This is the main housing of a plug-in optical transceiver, used at 0 to 70 °C, 500,000 a year; sizes are in mm, x runs back from its stop face and z up from its latch face. Behind the stop it enters a 14 x 8.95 cage and ends at x 47.5, filling 13.55 x 8.55 once a 0.1 jacket (x 5.1 to 41.0) and a 0.2 spring clip (x 5.2 to 8.3) are on. Two LC plugs enter 4.69 square ports, 6.25 apart at z -4.35, catch at x -4.8 and push two optical units, grooved 0.8 wide from x 4.75, rearward with 6 N each; a retainer 0.6 thick, pressed in between the housing's walls from x 4.75, clamps both units in their grooves; a board 11.5 wide has its face at z -2.25, a cover on the underside takes M1.6 screws at x 17.1 and 33.4, a handle with 1.7 holes turns at x -7.15, z -0.2, and a rocker's 1.0 trunnions, 7.8 across, pass on 90 N at x -3.0, z 0.25.

Ports, pivots and bearings must hold their places to each other, so one piece carries them all. At this volume that means a zinc die casting, nickel plated, with slides for the ports and sides.

- The rear is a trough open to the underside, with 0.5° of draft. The ports stay straight, since a 4.69 square leaves no room for taper.
- A rib, about 0.70 wide at the seats, enters the optical units' 0.8 grooves and takes the plugs' push. A saddle behind it gives each unit a second seat.
- The trunnions run in slots open to the front. The closed rear ends take the 90 N: 45 / (0.7 x 1.0) = 64 MPa a side, which zinc bears.
- The handle's pins are cast on, 1.6 in diameter, with ramps over which its arms spring.
- The neck is 12.95 wide, so that the 0.2 clip and 0.1 jacket fill 13.55. Pockets let the clip's fingers sink in.
- Ledges, two ribs and a tapped boss locate the board.

CAD program (CadQuery, mm):

```python
"""Body. x = 0 is the stop face; the latch face lies at z = 9.95, so take 9.95 off a z here to get the brief's."""

from math import radians, tan
import cadquery as cq

WIDTH, HEIGHT, LENGTH = 13.55, 8.55, 47.5
LOW = 1.4
TOP, MID = LOW + HEIGHT, LOW + HEIGHT / 2
OPEN_X, OPEN_W = 36.8, 11.9
TAIL_X, TAPER_X, TAIL_W, TAPER = 41.1, 41.5, 13.4, 1.1
PLAY = 0.1
EDGE_R = 0.15
ROOT_R = 0.3
PORT, PORT_Y, PORT_Z = 4.69, 3.125, 5.6
PORT_LOW, PORT_TOP = PORT_Z - PORT / 2, PORT_Z + PORT / 2
PORTS = -PORT_Y, PORT_Y
CATCH_X, SHOULDER_Z, LEVER_W = -4.8, 2.0, 2.4
RAIL_GAP, RAIL_Z, RELIEF_W, RELIEF_H = 3.5, 2.7, 5.4, 0.85
NOTCH_X, NOTCH_Z, NOTCH_W, NOTCH_R = -6.2, 6.3, 3.9, 1.5
WINDOW_END = -1.2
NOSE_W, NOSE_X, HEEL_X, NOSE_Z, KNEE_Z = 13.7, -4.8, -3.8, (0.45, 11.5), 4.5
FRONT_X, FRONT_W, CHIN_X, CHIN_Z, DECK_Z = -8.7, 12.7, -7.2, 0.65, 8.65
BRIDGE_X, BRIDGE_Z, TUNNEL_W = -2.6, 10.9, 6.4
CHANNEL_X, CHANNEL_W, CHANNEL_Z = 4.5, 4.2, 8.5
PIVOT_X, PIVOT_Z, PIVOT_D, PIVOT_W = -7.15, 9.75, 1.6, 13.8
EAR_Y, EAR_Z = 5.0, PIVOT_Z + PIVOT_D / 2
ISLAND_X, ISLAND_R, ISLAND_Y = 6.0, 1.8, (2.85, 5.35)
JACKET_T = 0.1
PANEL_X = (10.1, 38.6)
PANEL_Z = (2.85, 8.2)
PANEL_H = 0.05
SHELL_W = WIDTH - 2 * JACKET_T
SHELL_Z = LOW + JACKET_T, TOP - JACKET_T
COLLAR_T, COLLAR_R, COLLAR_X = 0.2, 0.8, (5.2, 8.3)
NECK_W, NECK_X = SHELL_W - 2 * COLLAR_T, COLLAR_X[1] + PLAY
NECK_Z = SHELL_Z[0] + COLLAR_T, SHELL_Z[1] - COLLAR_T
SLIT_X, SLIT_W = 6.2, 0.25  # the slits run on under the jacket
SIDE_FINGERS = (2.05, 0.85, 0.6, SLIT_X, [(SLIT_W / 2, 1.8), (2.05, 3.15)])  # x of crest and tip, rise, x of the slits' ends, and each finger's edges from the middle
TOP_FINGERS = (2.1, 1.1, 0.55, COLLAR_X[0], [(3.0, 4.2), (4.45, 5.65)])
LOW_FINGERS = (2.0, 1.2, 0.5, SLIT_X, [(1.0, 2.4), (2.65, 4.0), (4.25, 5.65)])
POCKET_H, LOW_POCKET_H = 0.25, 0.1
POCKET_X, TOP_POCKET_X = 5.8, 5.4  # the fingers bend over the pockets' ends, short of the slits' roots
BAIL_T = 0.4
ARM_X = (-8.8, -5.1)
BAR_X = (-6.8, -4.4)
CHEEK_Y = 3.8
DIMPLE_X = -5.35
TOOTH = [(NOTCH_X, CHIN_Z), (-6.1, NOSE_Z[0]), (DIMPLE_X, 0.8), (BAR_X[1], 0.8)]  # the dimple passes it by bowing the crossbar 0.14, at about 6 N
LUG = [(PIVOT_X + 0.05, CHANNEL_Z), (PIVOT_X + 0.75, CHANNEL_Z), (PIVOT_X + 0.75, PIVOT_Z - 0.48)]
LUG_Y = CHEEK_Y + BAIL_T + 0.15
ROCK_X, ROCK_Z, ROCK_D, ROCK_W, ROCK_PLAY = -3.0, 10.2, 1.0, 7.8, 0.08  # in line with the cage's pull, so that it can't tip the latch open
WALL, DRAFT = 0.7, 0.5
FLOOR_Z = SHELL_Z[0] + WALL
ROOF_Z = 9.2
BED_Z = 2.4
ROOM_X = 0.3
BULKHEAD_X = 36.0
LAP_X = (NECK_X + 1, TAIL_X)
CRADLE_X, SEAT_D, SADDLE_X, SADDLE_D = (4.75, 5.4), 3.0, (7.6, 8.3), 3.6
LEAN = tan(radians(DRAFT))
BAY_Y = PORT_Y + PORT / 2 + PORT_TOP * LEAN
RETAINER_T = 0.6
SCREWS = [(17.1, 0), (33.4, 0)]
SCREW_D = 1.6
BOSS_D, BOSS_Z, TAP_DRILL, TAP_DEPTH, DRILL_DEPTH = 3.2, 3.7, 1.25, 4.0, 4.8
BOARD_Z = TOP - 2.25
BOARD_X = (18.85, 36.9)
BOARD_W = 11.5
BOARD_PLAY = 0.1
LEDGES = [(BOARD_X[0], BOARD_X[0] + 1.5), (OPEN_X - 1.5, OPEN_X)]
LEDGE_Y = 5.15
CAN_END = 14.6
HEADER_L = 1.2
HATCH_X, HATCH_Z = (CAN_END - HEADER_L - 0.3, CAN_END + 0.3), (PORT_Z - 1.2, PORT_Z + 1.2)  # a window keeps the header off the wall
LABEL_T = 0.05
LABEL_X = (8.8, 35.3)


def across(y=0):
    """The plane at y on which a side view (x, z) is drawn; it faces -y."""
    return cq.Workplane("XZ", origin=(0, y, 0))


def block(x, y, z):
    """A box between the limits x, y and z."""
    return cq.Workplane(origin=(x[0], y[0], z[0])).box(x[1] - x[0], y[1] - y[0], z[1] - z[0], centered=False)


def centred(width, at=0):
    return at - width / 2, at + width / 2


def widened(span, by):
    return span[0] - by, span[1] + by


def paired(span):
    """A span of y and its mirror image."""
    return [span, (-span[1], -span[0])]


def symmetric(points, z=0):
    """A plan outline from its half on +y."""
    return cq.Workplane(origin=(0, 0, z)).polyline([(x, -y) for x, y in points] + points[::-1]).close()


def chinned(front, rear, low, top, chin, width):
    """A block whose front curves back from the knee to the chin."""
    return (
        across()
        .moveTo(chin, low)
        .lineTo(rear, low)
        .lineTo(rear, top)
        .lineTo(front, top)
        .lineTo(front, KNEE_Z)
        .tangentArcPoint((chin, low), relative=False)
        .close()
        .extrude(width / 2, both=True)
    )


def island():
    """The raised latch face, between the collar's tabs and the jacket's lips."""
    stem, wide = ISLAND_Y
    return (
        symmetric([(0, stem), (ISLAND_X, stem), (ISLAND_X, wide), (OPEN_X, wide)], TOP)
        .extrude(-WALL)
        .edges("|Z")
        .filter(lambda e: abs(e.Center().x - ISLAND_X) < 0.01 and abs(e.Center().y) > stem + 1)
        .fillet(ISLAND_R)
    )


def finger_pockets(body):
    """Hollows in the neck, into which the collar's fingers sink."""
    for y in paired((NECK_W / 2 - POCKET_H, WIDTH)):
        body = body.cut(block((0, POCKET_X), y, centred(2 * SIDE_FINGERS[-1][-1][1] + SLIT_W, MID)))
    for y in paired((ISLAND_Y[0], TOP_FINGERS[-1][-1][1] + PLAY)):
        body = body.cut(block((0, TOP_POCKET_X), y, (NECK_Z[1] - POCKET_H, TOP)))
    for y in paired(widened((LOW_FINGERS[-1][0][0], LOW_FINGERS[-1][-1][1]), PLAY)):
        body = body.cut(block((ROOM_X, POCKET_X), y, (0, NECK_Z[0] + LOW_POCKET_H)))
    return body


# Stop block with rounded edges, and the tapered tail, which starts flush with the jacket
body = chinned(NOSE_X, 0, *NOSE_Z, HEEL_X, NOSE_W).edges("(not |Y) or >Z").fillet(EDGE_R)
tail = (
    across()
    .polyline([(TAIL_X, LOW), (TAPER_X, LOW), (LENGTH, LOW + TAPER), (LENGTH, TOP - TAPER), (TAPER_X, TOP), (TAIL_X, TOP)])
    .close()
    .extrude(WIDTH, both=True)
    .edges("|Y and >X")
    .fillet(ROOT_R)
    .intersect(symmetric([(TAIL_X, WIDTH / 2), (LENGTH, TAIL_W / 2)]).extrude(BRIDGE_Z))
)
body = body.union(tail)

# Shell under the jacket, neck under the collar, and the latch face with its label recess
body = body.union(block((NECK_X, TAIL_X), centred(SHELL_W), SHELL_Z).edges("|X").fillet(EDGE_R))
body = body.union(block((0, NECK_X), centred(NECK_W), NECK_Z).edges("|X").fillet(COLLAR_R))
body = finger_pockets(body)
body = body.union(island())
body = body.cut(block(widened(LABEL_X, PLAY), centred(WIDTH), (TOP - LABEL_T, TOP)))
for y in paired((SHELL_W / 2 - PANEL_H, WIDTH)):
    body = body.cut(block(widened(PANEL_X, PLAY), y, widened(PANEL_Z, PLAY)))

# Port block, which the bail wraps
body = body.union(chinned(FRONT_X, BRIDGE_X, CHIN_Z, DECK_Z, CHIN_X, FRONT_W))
body = body.union(block((BAR_X[1], WINDOW_END), centred(2 * PORT_Y - PORT), (PLAY, SHOULDER_Z)))  # stops the shut bail

# Tooth and hollow for the crossbar's dimple
body = body.cut(block((TOOTH[1][0], BAR_X[1]), centred(2 * PORT_Y - PORT), (0, TOOTH[-1][1])))
body = body.union(
    across()
    .polyline(TOOTH + [(BAR_X[1], SHOULDER_Z), (NOTCH_X, SHOULDER_Z)])
    .close()
    .extrude(PORT_Y - PORT / 2, both=True)
)

# Ears and pivot pins; each pin has a ramp over which the bail springs
ear_x = FRONT_X, PIVOT_X + PIVOT_D / 2
ear = (
    cq.Sketch()
    .push([(sum(ear_x) / 2, (DECK_Z + EAR_Z) / 2)])
    .rect(ear_x[1] - ear_x[0], EAR_Z - DECK_Z)
    .reset()
    .vertices("<X and >Y")
    .fillet(ROOT_R)
    .reset()
    .vertices(">X and >Y")
    .fillet(PIVOT_D / 2)
    .reset()
)
crest, foot = PIVOT_X - PLAY, PIVOT_X - PLAY - PIVOT_D / 2
for side in 1, -1:
    body = body.union(across(side * EAR_Y).placeSketch(ear).extrude(side * (EAR_Y - FRONT_W / 2)))
    ramp = (
        cq.Workplane(origin=(0, 0, PIVOT_Z))
        .polyline([(crest, side * PIVOT_W / 2), (foot, side * PIVOT_W / 2), (foot, side * FRONT_W / 2)])
        .close()
        .extrude(PIVOT_D, both=True)
    )
    pin = (
        across(side * FRONT_W / 2)
        .moveTo(PIVOT_X, PIVOT_Z)
        .circle(PIVOT_D / 2)
        .extrude(side * (FRONT_W - PIVOT_W) / 2)
        .cut(ramp)
    )
    body = body.union(pin)

# Room for the latch: tunnel, channel, and grooves for the bail's cheeks and bends
body = body.cut(block((FRONT_X, 0), centred(TUNNEL_W), (DECK_Z, BRIDGE_Z)))
body = body.cut(block((FRONT_X, BRIDGE_X), centred(TUNNEL_W), (DECK_Z, NOSE_Z[1])))
body = body.cut(block((0, CHANNEL_X), centred(CHANNEL_W), (CHANNEL_Z, TOP)))
for y in paired((CHEEK_Y - PLAY, EAR_Y)):
    body = body.cut(block((FRONT_X, LUG[1][0]), y, (CHANNEL_Z, DECK_Z)))
for y in paired((FRONT_W / 2 - EDGE_R, FRONT_W)):
    body = body.cut(block((PIVOT_X + PIVOT_D / 2, ARM_X[1]), y, (DECK_Z - BAIL_T, DECK_Z)))

# As the bail opens, each cheek swings in beside a lug, so that its arm can't leave the pin
for y in EAR_Y, -LUG_Y:
    body = body.union(across(y).polyline(LUG).close().extrude(EAR_Y - LUG_Y))

# Trunnion slots, open to the front, whose closed ends take the cage's pull
body = body.cut(
    across()
    .center((NOSE_X + ROCK_X) / 2, ROCK_Z - ROCK_PLAY / 2)
    .slot2D(ROCK_X - NOSE_X + ROCK_D + ROCK_PLAY, ROCK_D + ROCK_PLAY)
    .extrude(ROCK_W / 2 + EDGE_R, both=True)
)

# LC ports: the plug's frame rides on two rails; its ears pass under them and spring into the window behind the shoulders
for y in PORTS:
    body = body.cut(block((FRONT_X, ROOM_X), centred(PORT, y), (PORT_LOW, PORT_TOP)))
    body = body.cut(block((FRONT_X, ROOM_X), centred(RAIL_GAP, y), (SHOULDER_Z, PORT_LOW)))
    body = body.cut(block((FRONT_X, WINDOW_END), centred(RELIEF_W, y), (PORT_TOP - RELIEF_H, PORT_TOP)))
    body = body.cut(block((FRONT_X, CATCH_X), centred(PORT, y), (SHOULDER_Z, RAIL_Z)))
    body = body.cut(block((FRONT_X, CATCH_X), centred(LEVER_W, y), (0, SHOULDER_Z)))
    body = body.cut(block((CATCH_X, WINDOW_END), centred(PORT, y), (0, PORT_LOW)))
notch = block((FRONT_X - 1, NOTCH_X), centred(NOTCH_W), (0, NOTCH_Z)).edges(">X and >Z").fillet(NOTCH_R)
body = body.cut(notch)  # clears the duplex plug's clip

# Trough, open toward the cover, with the cradle rib, the saddle and the bulkhead left standing
wide = OPEN_W / 2 + TOP * LEAN
trough = symmetric(
    [(0, BAY_Y), (SADDLE_X[1] - PLAY, BAY_Y), (LAP_X[0], wide), (LENGTH + 1, wide)]  # it widens ahead of both cans
).extrude(TOP + 1, taper=DRAFT)
profile = [
    (ROOM_X, 0), (LENGTH + 1, 0), (LENGTH + 1, TOP + 1), (OPEN_X, TOP + 1), (OPEN_X, BOARD_Z + PLAY),
    (BULKHEAD_X, BOARD_Z + PLAY), (BULKHEAD_X - 0.1, ROOF_Z),
    (SADDLE_X[1] + 0.05, ROOF_Z), (SADDLE_X[1], PORT_Z), (SADDLE_X[0], PORT_Z), (SADDLE_X[0] - 0.05, CHANNEL_Z),
    (CRADLE_X[1] + 0.05, CHANNEL_Z), (CRADLE_X[1], PORT_Z),
    (CRADLE_X[0], PORT_Z), (CRADLE_X[0] - 0.05, BED_Z + PLAY), (ROOM_X, BED_Z + PLAY),
]
body = body.cut(trough.intersect(across().polyline(profile).close().extrude(WIDTH, both=True)))
for y in PORTS:
    low, high = centred(PORT + 2 * PORT_TOP * LEAN, y), centred(PORT, y)
    body = body.cut(
        cq.Workplane("YZ", origin=(ROOM_X, 0, 0))
        .polyline([(low[0], 0), (low[1], 0), (high[1], PORT_TOP), (high[0], PORT_TOP)])
        .close()
        .extrude(CRADLE_X[0] - ROOM_X)
    )
for x, d in (CRADLE_X[0], SEAT_D), (SADDLE_X[0] - PLAY, SADDLE_D):  # each unit lies on the crowns of its two seats
    body = body.cut(
        cq.Workplane("YZ", origin=(x, 0, 0))
        .pushPoints([(y, PORT_Z - 0.02) for y in PORTS])
        .circle(d / 2 + 0.02)
        .extrude(1)
    )
body = body.cut(block(HATCH_X, (-WIDTH, 0), HATCH_Z))
body = body.cut(block(LAP_X, centred(WIDTH), (0, FLOOR_Z)))  # the cover laps over the walls

# Wall between the two units, which backs the retainer
wall_x = CRADLE_X[0] + RETAINER_T + 0.03, SADDLE_X[1] - PLAY
wall_l, wall_w, wall_h = wall_x[1] - wall_x[0], 1.6, ROOF_Z - BED_Z
body = body.union(
    cq.Workplane(origin=(sum(wall_x) / 2, 0, BED_Z + PLAY))
    .rect(wall_l, wall_w)
    .workplane(offset=wall_h)
    .rect(wall_l + 2 * wall_h * LEAN, wall_w + 2 * wall_h * LEAN)
    .loft(ruled=True)
)

# Board ledges; two ribs with a lead-in locate the board's front, and a tapped boss its rear
for y in paired((LEDGE_Y, OPEN_W / 2 + PLAY)):
    for x in LEDGES:
        body = body.union(block(x, y, (BOARD_Z, ROOF_Z)))
rib, wall = BOARD_W / 2 + BOARD_PLAY, OPEN_W / 2 + PLAY
guide = (
    cq.Workplane("YZ", origin=(LEDGES[0][0], 0, 0))
    .polyline([(rib, BOARD_Z), (rib, BOARD_Z - 0.8), (wall, BOARD_Z - 1.5), (wall, BOARD_Z)])
    .close()
    .extrude(LEDGES[0][1] - LEDGES[0][0])
)
body = body.union(guide).union(guide.mirror("XZ"))
boss_h = ROOF_Z - BOSS_Z
boss = (
    cq.Workplane(origin=(0, 0, BOSS_Z))
    .circle(BOSS_D / 2)
    .workplane(offset=boss_h)
    .circle(BOSS_D / 2 + boss_h * LEAN)
    .loft(ruled=True)
)
for x, y in SCREWS:
    body = body.union(boss.translate((x, y, 0)))
body = (
    body.faces("|Z")
    .filter(lambda f: abs(f.Center().z - ROOF_Z) < 0.01)
    .sort(lambda f: f.Area())[-1]
    .edges()
    .fillet(ROOT_R)
)
for d, depth in (SCREW_D, TAP_DEPTH), (TAP_DRILL, DRILL_DEPTH):
    body = body.cut(cq.Workplane(origin=(0, 0, BOSS_Z)).pushPoints(SCREWS).circle(d / 2).extrude(depth))

result = body
```
